The free-rolling front wheels of a small toy car share one shaft. Distances are from the car's middle, along the shaft.

- It turns in punched holes of 2.10 to 2.20 mm in two sheet brackets, whose outer faces are at ±19.75 mm.
- Outside each bracket sits a collar 3 mm long, then a wheel hub that touches the collar. Collars and wheels are made for 2 mm shafts and are pushed on by hand.
- The wheels have blind seats 6.9 mm deep. When both wheels bottom, the whole set must keep 0.7 mm of end float, give or take about 0.45 mm.
- A knock of 15 N may strike a tyre sideways, 15 mm from the shaft's axis.
- It runs dry, outdoors, and is stored indoors.
- Yearly need: 200,000.

The length sets the end float, so it follows from the stack: 2 × (19.75 + 0.35 + 3 + 6.9) = 60 mm. I hold it to 0.3 mm, which leaves the rest of the float's band to the other pieces.

The knock bends the shaft with 15 × 15 = 225 N·mm. A 2 mm round has a section modulus of 0.785 mm³, so the stress is 287 MPa. Soft mild steel could stay bent; drawn C45, at about 500 MPa yield, springs back.

Drawn wire already has the diameter and the smooth surface that the holes need. It is only straightened, cut and chamfered 0.3 mm at both ends, which helps the ends into the push-on bores. No shoulders or grooves are needed, since the collars and wheels grip the plain shaft. A thin flash of nickel keeps off rust in dry use.

The model, in build123d:

```python
"""Axle."""

from build123d import *

AXLE_D, AXLE_L, AXLE_CHAMFER = 2, 60, 0.3
length = AXLE_L

with BuildPart() as axle:
    Cylinder(AXLE_D / 2, length)
    chamfer(axle.edges().filter_by(GeomType.CIRCLE), AXLE_CHAMFER)

result = axle.part
```
